- Job: one of six posts that hold a deck above the chassis plate of a mobile robot. The robot's tower stands on that deck.
- Datum: the chassis plate's top face. The deck's underside lies 145 mm above it and parallel to it.
- The plate is 8 mm thick and the deck 5 mm. Each has a 6.6 mm hole on the post's axis.
- Load: up to 300 N along the axis, push or pull, when a wheel hits its upper stop; 10 N sideways at the deck.
- Room at the tightest post: a sheet edge 10 mm from the axis on one side, a moving arm 14 mm away on the other.
- Cable bundles are tied to some of the posts.
- Indoors, dry.
- 900 a year.

Both plates offer only a 6.6 mm hole on the axis, so the post takes an M6 screw in each end and needs no flange. It is turned from 16 mm aluminium bar. That leaves 2 mm to the sheet edge, and a round post has no corners to rub the cables tied to it.

The length is 145 mm between faced ends, because six posts must be equal for the deck to lie flat. Each thread is 16 mm deep, so screws of different lengths can be used without touching bottom.

The loads are small. 300 N on an M6 thread's 20 mm² is 15 MPa. 10 N at 145 mm bends the bar with 1.45 N m, or about 4 MPa. Half-millimetre chamfers take the burrs off the ends, which would otherwise hold the post off its seat.

The part in CadQuery (millimetres):

```python
"""Frame post."""

import cadquery as cq

LEAD_IN = 0.5
SHELF_T = 8
CASTOR_H = 84
SHELF_TOP = CASTOR_H + SHELF_T
POST_D = 16
POST_THREAD = 16
DECK_Z = 237


def turned(points):
    """A solid of revolution about z, from (radius, z) corners."""
    return cq.Workplane("XZ").polyline(points).close().revolve(360, (0, 0), (0, 1))


def rod(d, length):
    return cq.Workplane("XY").circle(d / 2).extrude(length).edges("%CIRCLE").chamfer(LEAD_IN)


def tapped_end():
    """A blind M6 hole from z = 0 upward, with its chamfer and drill point."""
    return turned([(0, 0), (3.3, 0), (3, 0.3), (3, POST_THREAD), (2.5, POST_THREAD), (2.5, POST_THREAD + 3), (0, POST_THREAD + 4.5)])


length = DECK_Z - SHELF_TOP
result = (
    rod(POST_D, length)
    .cut(tapped_end())
    .cut(tapped_end().rotate((0, 0, 0), (1, 0, 0), 180).translate((0, 0, length)))
)
```
